Each load port has a door that takes hold of a wafer pod's lid, unlatches it, draws back 50 mm and sinks 350 mm. We need 80 a year, for cleanroom use.

Origin: centre of the front face; x right, z up, depth backward.

- Port opening: 369 × 311 mm, corners 22 mm. Keep an even 2 mm gap, through which clean air flows out.
- Locating pins, 6 mm shanks: (70, 105), (−70, −105). Suction cups, 22 mm on M5 stems: (−70, 105), (70, −105). Sensor M12 × 1 with a 14.5 mm bezel: (126, 82.5).
- Two key actuators, 42 mm across, 29 mm long, at x ±129, z 0. Their faces lie at depth 16; 14 mm key hubs reach the front.
- A like actuator stands upright at x −135, depth 31. Its 12 mm hub passes up through the door's top edge.
- Support post behind a 1.5 mm cover: face at depth 55.5, holes for M6 at x 0, z −6.5 and −126.5. It pulls the door back with up to 157 N and pushes it shut with up to 118 N.
- Actuator screws: two M4 × 35 through each actuator, 16 mm to either side of its axis in x. Cover screws: M3 × 8 at (±177.5, 110).
- Hoses and leads: an 18 mm hole through the bottom wall at x 32, depth 38, and an 8 mm hole through the top wall at x −160, depth 37.

The opening less its gap makes the door 365 × 307 mm, and post and cover make it 54 mm deep. As a solid block of aluminium it would weigh 0.365 × 0.307 × 0.054 × 2700 = 16 kg, all of it to be lifted. It is therefore milled out from behind to an 8 mm front and 10 mm walls, in 6061-T6, then painted.

- **Depth:** the pocket is 46 mm deep, so the upright 42 mm actuator has 2 mm before and behind it.
- **Front:** 8 mm gives the pins their full seat. Under each cup's 3 mm recess 5 mm of thread remain.
- **Keys:** 44 mm bosses raise the actuators' seats to depth 16. The holes are 14.25 mm, so the 14 mm hubs nearly close them.
- **Post:** a rib 24 mm wide rises from the bottom wall and takes both M6 threads. Pull and push enter there and not through the thin front.

CAD program (CadQuery, mm):

```python
"""Port door. The origin lies on the floor under the door; the centre of the front face is at (0, -12, 1066.5), and y runs backward."""

import cadquery as cq


def pm(half, middle=0):
    """The two places that lie half to each side of middle."""
    return (middle - half, middle + half)


SHEET = 1.5
PITCH = {3: 0.5, 4: 0.7, 6: 1}
VANE_D = 42
VANE_L = 29
VANE_SCREW_X = 16
KEY_HUB = 14
SENSOR_BEZEL, SENSOR_SUNK = 14.5, 2  # a pod sensor is drawn up against its bezel, which lies flush
LEAD_IN = 0.5  # chamfer on seats and shaft ends
LOAD_Z = 900
PORT_T = 12
DOOR_W = 365
DOOR_H = 307
DOOR_Z = LOAD_Z + 166.5
DOOR_R = 20
DOOR_BACK_Y, DOOR_WALL, DOOR_BOSS_Y = 42, 10, 4
KEY_XS, DOOR_PINS = pm(129), [(70, LOAD_Z + 271.5), (-70, LOAD_Z + 61.5)]  # SEMI E62
DOOR_CUPS = [(-x, z) for x, z in DOOR_PINS]
POD_SENSOR, DOOR_INLET, PIN_SEAT = (126, 1149), (32, 26), 6
POST_TOP = 1080
MAPPER = (-135, 19)
MAPPER_LEAD_HOLE = (-160, 25)
DOOR_BOTTOM, DOOR_TOP = pm(DOOR_H / 2, DOOR_Z)

# Planes that the holes are drilled from; u and v are x, z at the front, z, x at the back and x, y at the top
FRONT = cq.Workplane("XZ", origin=(0, -PORT_T, 0))
BACK = cq.Workplane("ZX", origin=(0, DOOR_BACK_Y, 0))
BOSSES = cq.Workplane("ZX", origin=(0, DOOR_BOSS_Y, 0))
TOP = cq.Workplane("XY", origin=(0, 0, DOOR_TOP))
INLET = cq.Workplane("XY", origin=(0, 0, DOOR_BOTTOM + DOOR_WALL))


def tapped_holes(body, plane, places, d, reach):
    """Blind holes are tapped 1.5 pitches past the tip and drilled 2 further."""
    pitch = PITCH[d]
    depth = reach + 1.5 * pitch
    return body.copyWorkplane(plane).pushPoints(places).cboreHole(d - pitch, d, depth, depth + 2 * pitch)


door = (
    cq.Workplane("XZ", origin=(0, -PORT_T, DOOR_Z))
    .rect(DOOR_W, DOOR_H)
    .extrude(-(PORT_T + DOOR_BACK_Y))
    .edges("|Y")
    .fillet(DOOR_R)
)

left, right = pm(DOOR_W / 2 - DOOR_WALL)
low, high = pm(DOOR_H / 2 - DOOR_WALL, DOOR_Z)
rib = [(-12, low), (-12, POST_TOP), (12, POST_TOP), (12, low)]  # for the post
pocket = (
    cq.Workplane("XZ", origin=(0, DOOR_BACK_Y, 0))
    .polyline([(left, low), *rib, (right, low), (right, high), (left, high)])
    .close()
    .extrude(DOOR_BACK_Y + 4)
    .edges("|Y")
    .fillet(DOOR_R - DOOR_WALL)
)
key_bosses = (
    cq.Workplane("XZ", origin=(0, DOOR_BOSS_Y, 0))
    .pushPoints([(x, DOOR_Z) for x in KEY_XS])
    .circle(VANE_D / 2 + 1)
    .extrude(8)
)
door = door.cut(pocket).union(key_bosses)

door = (
    door.copyWorkplane(INLET)
    .pushPoints([DOOR_INLET])
    .hole(18, DOOR_WALL)  # hoses and leads
    .copyWorkplane(TOP)
    .pushPoints([MAPPER_LEAD_HOLE])
    .hole(8, DOOR_WALL + 1)
    .copyWorkplane(TOP)
    .pushPoints([MAPPER])
    .hole(12.2, DOOR_WALL)
    .copyWorkplane(TOP)
    .pushPoints([(x, MAPPER[1]) for x in pm(VANE_SCREW_X, MAPPER[0])])
    .hole(4, DOOR_WALL)
)

door = (
    door.copyWorkplane(FRONT)
    .pushPoints([(x, DOOR_Z) for x in KEY_XS])
    .hole(KEY_HUB + 0.25)
    .copyWorkplane(FRONT)
    .pushPoints(DOOR_PINS)
    .cskHole(PIN_SEAT, PIN_SEAT + 2 * LEAD_IN, 90)
    .copyWorkplane(FRONT)
    .pushPoints(DOOR_CUPS)
    .cboreHole(5, 24, 3)
    .copyWorkplane(FRONT)
    .pushPoints([POD_SENSOR])
    .cboreHole(12, SENSOR_BEZEL + 0.5, SENSOR_SUNK)
)

vane_screws = [(DOOR_Z, x) for key_x in KEY_XS for x in pm(VANE_SCREW_X, key_x)]
post_screws = [(940, 0), (1060, 0)]
door_back_screws = [(DOOR_Z + 110, x) for x in pm((DOOR_W - DOOR_WALL) / 2)]  # the post clamps the lower half
door = tapped_holes(door, BOSSES, vane_screws, 4, 35 - VANE_L)
door = tapped_holes(door, BACK, post_screws, 6, 25 - (12 + SHEET))
door = tapped_holes(door, BACK, door_back_screws, 3, 8 - SHEET)

result = door
```
